Base of a belly-crawling sand robot, five a year. Datum: belly centre; x aft, y right, z up, mm.
- Four servos, case 34×20×23, axis 9.5 behind the nose, gripped by the tail; M2 screws 22.5 behind the axis, 16 apart; stall 0.42 N m.
- Lift pair: level axes through (−63.7, ±33.5, 20.5), noses forward, 30° outward, horns outboard.
- Hind pair: (67.7, ±28.6, 15), noses aft, 30° outward, 40° down, horns up. Each swings a flipper, 57 long from the axis and 12.6 thick, from 30° inboard to 90° outboard of its nose.
- Controller: underside z 12.6, centre x −4.6, screws 61.5×20.5; USB plug 13×7.5 forward, z 15.8.
- Power board, 73×38: underside z 36, screws x −34.5 and 26, y ±15.4; tab and leads leave aft, 14 wide. The cell's tray stands on the board, on the same screws.
- Colour sensor: underside z 6, screws (−29.6, ±7.6); looks down at x −22 through a 12×1.5 window.
- Foam seal, 20×4, inside aft wall from z 19.
- Cover, 82×43, closes at z 38; lead forward at y −8.5.

Four splayed servos and a box of boards must keep their places on one base. At five a year, a single ABS filament print does that without tooling, and sparse infill keeps the thick hull light.

It prints belly down. The hull is an oval, 125 × 106 mm, with its lower edge turned up and the foot of its bow sloped at 45° so that it rides over sand.

Each servo's rear 15 mm slides into a sleeve with walls of 2.1 to 2.5 mm, notched for its plugs. Wedges carry the leaning hind sleeves down to the deck. A groove in each side ridge lets a driver reach the lift sleeve's lower screw.

The tub has 2.4 mm walls and a 3 mm lip that locates the cover. The power board rests on corbels with 45° undersides, which print without support. The foam's seat is 3.8 mm deep, so it pinches the 4 mm sheet. A collar round the window stops 2.6 mm short of the colour sensor's board, which bears only on its two screw bosses.

The part in build123d (millimetres):

```python
"""Body frame."""

from functools import cache
from math import cos, radians, sin, tan
from build123d import *

LEFT, RIGHT = -1, 1  # x runs aft, y to the robot's right
M2_CLEAR = 2.3
M2_PILOT = 1.6
PILOT_DEPTH, SHORT_PILOT = 5.5, 5
LEAD_IN = 0.5
PCB = 1.6
SERVO_NOSE, SERVO_TAIL = 9.5, -24.5
SERVO_W = 20
SERVO_D = 23
SERVO_FACE = SERVO_D / 2
CASE_HOLE_X, CASE_HOLE_Y = (7.5, -22.5), 8  # 16 x 30 pattern
PORT_X, PORT_FLOOR = -10, -2
PLUG_L = 9.5
PLUG_W = 3.8
PORT_Y = (SERVO_W - PLUG_W) / 2
SLEEVE_W, SLEEVE_H, SLEEVE_R, SLEEVE_MOUTH = 25, 28, 2, -9.5
SLEEVE_PLAY, SLEEVE_FIT = 0.4, 0.3  # behind the case, and across it
SLEEVE_LIP = 1  # the shoulder that the servo stops on
SLEEVE_END = SERVO_TAIL - SLEEVE_LIP
DRIVER_WAY = 5  # a groove in each ridge's toe lets the driver reach the lift sleeve's lower screw
HULL_L, HULL_W = 125, 106
NOSE = -HULL_L / 2
OVAL_X = -4
OVAL_A = HULL_L / 2 - OVAL_X
DECK = 8
BELLY = ((0, 4.5), (2, 2.5), (4.5, 0.7), (7, 0))  # height, inset from the oval
RIDGE = ((7, 0.8), (11, 1.4), (15, 3.6), (18, 7.2), (19.4, 11.5), (19.8, 16))
RIDGE_FOOT, RIDGE_TOE_IN, RIDGE_SLOPE, RIDGE_R = 36, 3.5, 15, 3
BOW = 4
SPLAY = 30
LIFT_AT = (-63.7, 33.5, DECK + SLEEVE_W / 2)
HIND_AT, HIND_TILT = (67.7, 28.6, 15), 40
BOX_L, BOX_W, BOX_WALL, BOX_EDGE = 82, 43, 2.4, 1.5
ROOM_X, ROOM_Y = BOX_L / 2 - BOX_WALL, BOX_W / 2 - BOX_WALL
FLOOR, RIM = 2, 38
LIP_H = 3
LIP_T = 1
STERN_SLOT_W, STERN_SLOT_Z = 14, 20
BOW_SLOT_Y = -8.5
BOW_SLOT_W = 5
BOW_SLOT_Z = 34
USB_W, USB_H, USB_R = 13, 7.5, 2.5  # takes a USB-C plug's body
BAFFLE_W = 20
BAFFLE_T = 4
BAFFLE_Z = (19, 49)
BAFFLE_SQUEEZE = 0.2
SEAT_WALL, SEAT_DEPTH = 1.6, 4  # the baffle's seat
CONTROLLER_W = 25
CONTROLLER_AT = (-4.6, 0, 12.6)
CONTROLLER_HOLES = (61.5, 20.5)
USB_Z = CONTROLLER_AT[2] + PCB + 1.6
COLOUR_HOLE = 7.6
COLOUR_AT = (-22, 0, 6)
WINDOW_D = 12
WINDOW_Z = 1.2
APERTURE = 9
COLLAR_TOP = 3.4  # the window's collar ends clear of the parts on the colour sensor's face, so the module bears only on its two bosses
POST_TOP, POST_X, POST_Y, POST_SIZE, POST_H = 36, (-34.5, 26), 15.4, 6, 6
BOSS_D = 5
POWER_AFT = ROOM_X - BAFFLE_T + BAFFLE_SQUEEZE
HIND_L = 35
ROOT_T = 12.6
BELLY_FRONT = NOSE + BOW
SIDES = (LEFT, RIGHT)


def lift_seat(side):
    """A lift servo on the hull: nose forward and outward, horn outboard."""
    x, y, z = LIFT_AT
    a = radians(SPLAY)
    return Location(Plane((x, side * y, z), x_dir=(-cos(a), side * sin(a), 0), z_dir=(sin(a), side * cos(a), 0)))


def hind_seat(side):
    """A hind servo on the hull: nose aft, outward and down, horn up."""
    x, y, z = HIND_AT
    return Pos(x, side * y, z) * Rot(0, 0, side * SPLAY) * Rot(0, HIND_TILT, 0)


CONTROLLER_SPOTS = [(x * CONTROLLER_HOLES[0] / 2, y * CONTROLLER_HOLES[1] / 2) for x in (-1, 1) for y in SIDES]
COLOUR_SPOTS = [(-COLOUR_HOLE, s * COLOUR_HOLE) for s in SIDES]
POST_SPOTS = [(x, s * POST_Y) for x in POST_X for s in SIDES]


def block(x, y, z, mode=Mode.ADD):
    """A box between three pairs of limits."""
    with Locations((sum(x) / 2, sum(y) / 2, sum(z) / 2)):
        return Box(abs(x[1] - x[0]), abs(y[1] - y[0]), abs(z[1] - z[0]), mode=mode)


def rounds(spots, d, z, mode=Mode.ADD):
    """Upright cylinders between two heights."""
    with Locations(*[(x, y, sum(z) / 2) for x, y in spots]):
        return Cylinder(d / 2, abs(z[1] - z[0]), mode=mode)


def holes(spots, d, z):
    rounds(spots, d, z, Mode.SUBTRACT)


def both(half):
    return -half, half


@cache
def sleeve():
    with BuildPart() as body:
        block((SLEEVE_END, SLEEVE_MOUTH), both(SLEEVE_W / 2), both(SLEEVE_H / 2))
        fillet(body.edges().filter_by(Axis.X), SLEEVE_R)
    return body.part


@cache
def sleeve_room():
    """What a sleeve loses: the servo's pocket with its lead-in, the tail window, the plug notches and the screw holes."""
    wide, high = SERVO_W + SLEEVE_FIT, SERVO_D + SLEEVE_PLAY
    with BuildPart() as room:
        block((SERVO_TAIL, SLEEVE_MOUTH), both(wide / 2), (SERVO_FACE - high, SERVO_FACE))
        with BuildSketch(Plane.YZ.offset(SLEEVE_MOUTH - LEAD_IN)):
            with Locations((0, -SLEEVE_PLAY / 2)):
                Rectangle(wide, high)
        extrude(amount=LEAD_IN, taper=-45)
        block((SLEEVE_END, SERVO_TAIL), both(SERVO_W / 2 - SLEEVE_LIP), both(SERVO_FACE - SLEEVE_LIP))
        for side in SIDES:
            block((PORT_X - PLUG_L / 2 - 0.5, SLEEVE_MOUTH), (side * (PORT_Y - PLUG_W / 2 - 0.5), side * SLEEVE_W / 2), (-SLEEVE_H / 2, PORT_FLOOR))
        rounds([(CASE_HOLE_X[1], y) for y in both(CASE_HOLE_Y)], M2_CLEAR, both(SLEEVE_H / 2))
    return room.part


def oval(z, inset):
    with BuildSketch(Plane.XY.offset(z)) as outline:
        with Locations((OVAL_X, 0)):
            Ellipse(OVAL_A - inset, HULL_W / 2 - inset)
    return outline.sketch


@cache
def make_body_frame():
    with BuildPart() as frame:
        # hull: belly with a turned-up edge, deck and side ridges
        loft([oval(*row) for row in BELLY])
        add(ridged_deck())
        with BuildSketch(Plane.XZ):
            Polygon((NOSE, RIM), (NOSE - 20, RIM), (NOSE - 20, 0), (BELLY_FRONT, 0), (NOSE, BOW), align=None)
        extrude(amount=HULL_W, both=True, mode=Mode.SUBTRACT)

        # a pedestal under each hind sleeve, and room behind it for the flipper's swing
        for side in SIDES:
            with Locations(hind_seat(side)):
                add(pedestal())
                block((SLEEVE_MOUTH, SERVO_NOSE), both(SERVO_W / 2 + 0.5), (-35, 0), Mode.SUBTRACT)
                block((-ROOT_T / 2 - 1.5, SERVO_NOSE), (0, side * HIND_L), (-35, 0), Mode.SUBTRACT)

        # electronics tub, sunk into the hull, and the four sleeves
        add(tub())
        block(both(ROOM_X), both(ROOM_Y), (FLOOR, DECK), Mode.SUBTRACT)
        with Locations(*[seat(s) for seat in (lift_seat, hind_seat) for s in SIDES]):
            add(sleeve())
            add(sleeve_room(), mode=Mode.SUBTRACT)
        for side in SIDES:
            with BuildSketch(Plane(lift_seat(side)).offset(SLEEVE_H / 2)):
                with Locations((CASE_HOLE_X[1], 0)):
                    SlotCenterToCenter(2 * CASE_HOLE_Y, DRIVER_WAY, rotation=90)
            extrude(amount=HULL_W / 4, mode=Mode.SUBTRACT)

        # the baffle's seat behind the stern slot
        face, knee, top = POWER_AFT - SEAT_WALL, BAFFLE_Z[0] - SEAT_WALL, BAFFLE_Z[0] + SEAT_DEPTH
        with BuildSketch(Plane.XZ):
            Polygon((face, top), (face, knee), (ROOM_X, knee - ROOM_X + face), (ROOM_X, top), align=None)
        extrude(amount=BAFFLE_W / 2 + SEAT_WALL, both=True)
        block((POWER_AFT, ROOM_X), both(BAFFLE_W / 2), (BAFFLE_Z[0], RIM), Mode.SUBTRACT)
        chamfer(frame.edges().filter_by(lambda e: (e.center() - (POWER_AFT, 0, top)).length < 0.01), LEAD_IN)

        # bosses for the controller, and corbels for the power board and the tray
        x, y, z = CONTROLLER_AT
        spots = [(x + u, y + v) for u, v in CONTROLLER_SPOTS]
        rounds(spots, BOSS_D, (FLOOR, z))
        holes(spots, M2_PILOT, (z - PILOT_DEPTH, z))
        fore, aft = POST_X
        inner, knee = CONTROLLER_W / 2 + 0.5, POST_TOP - POST_H
        for start, end in ((-ROOM_X, fore + POST_SIZE / 2), (aft - POST_SIZE / 2, aft + POST_SIZE / 2)):
            with BuildSketch(Plane.YZ.offset(start)):
                Polygon((inner, POST_TOP), (inner, knee), (ROOM_Y, knee - ROOM_Y + inner), (ROOM_Y, POST_TOP), align=None)
                mirror(about=Plane.YZ)
            extrude(amount=end - start, dir=(1, 0, 0))
        holes(POST_SPOTS, M2_PILOT, (POST_TOP - PILOT_DEPTH, POST_TOP))

        # the colour sensor's seat, and its window in the belly
        x, y, z = COLOUR_AT
        spots = [(x + u, y + v) for u, v in COLOUR_SPOTS]
        rounds([(x, y)], WINDOW_D + 3, (FLOOR, COLLAR_TOP))
        rounds(spots, BOSS_D + 1, (FLOOR, z))
        holes([(x, y)], WINDOW_D + 0.4, (WINDOW_Z, z))
        holes([(x, y)], APERTURE, (0, WINDOW_Z))
        holes(spots, M2_PILOT, (z - SHORT_PILOT, z))
    return frame.part


def channel():
    """The room between the side ridges; it narrows toward the stern."""
    top = RIDGE[-1][0] + 1
    with BuildPart() as room:
        for x in both(HULL_L):
            foot = RIDGE_FOOT - x * tan(radians(RIDGE_TOE_IN))
            crest = foot + (top - DECK) * tan(radians(RIDGE_SLOPE))
            with BuildSketch(Plane.YZ.offset(x)):
                Polygon((-foot, DECK), (foot, DECK), (crest, top), (-crest, top), align=None)
        loft(ruled=True)
    return room.part


def ridged_deck():
    """The hull's dome with a channel through it, which leaves the deck and a lens-shaped ridge on each side."""
    with BuildPart() as dome:
        loft([oval(*row) for row in RIDGE])
        add(channel(), mode=Mode.SUBTRACT)
        fillet(dome.edges().filter_by(lambda e: e.center().Z > RIDGE[2][0]), RIDGE_R)
    return dome.part


def pedestal():
    """The wedge between a hind sleeve and the deck, in the servo's frame."""
    tilt = radians(HIND_TILT)
    feet = []
    for x in (SLEEVE_MOUTH, SLEEVE_END):
        drop = HIND_AT[2] - x * sin(tilt) - SLEEVE_H / 2 * cos(tilt) - (DECK - 0.5)
        feet.append((x + drop * sin(tilt), -SLEEVE_H / 2 - drop * cos(tilt)))
    with BuildPart() as wedge:
        with BuildSketch(Plane.XZ):
            Polygon((SLEEVE_END, -SLEEVE_H / 2), *feet[::-1], (SLEEVE_MOUTH, -SLEEVE_H / 2), align=None)
        extrude(amount=SLEEVE_W / 2 - SLEEVE_R - LEAD_IN, both=True)
    return wedge.part


def tub():
    with BuildPart() as walls:
        block(both(BOX_L / 2), both(BOX_W / 2), (DECK, RIM))
        chamfer(walls.edges().filter_by(Axis.Z), BOX_EDGE)
        with BuildSketch(Plane.XY.offset(RIM)):
            RectangleRounded(2 * (ROOM_X + LIP_T), 2 * (ROOM_Y + LIP_T), BOX_EDGE)
        extrude(amount=LIP_H)
        block(both(ROOM_X), both(ROOM_Y), (DECK, RIM + LIP_H), Mode.SUBTRACT)
        for x, y, width, sill in ((ROOM_X, 0, STERN_SLOT_W, STERN_SLOT_Z), (-BOX_L / 2, BOW_SLOT_Y, BOW_SLOT_W, BOW_SLOT_Z)):  # the leads lie in these slots
            block((x, x + BOX_WALL), (y - width / 2, y + width / 2), (sill, RIM + LIP_H), Mode.SUBTRACT)
            chamfer(walls.edges().filter_by(Axis.Y).filter_by_position(Axis.Z, sill, sill), LEAD_IN)
        with BuildSketch(Plane.YZ.offset(-BOX_L / 2)):
            with Locations((0, USB_Z)):
                RectangleRounded(USB_W, USB_H, USB_R)
        extrude(amount=BOX_WALL, mode=Mode.SUBTRACT)
    return walls.part


result = make_body_frame()
```
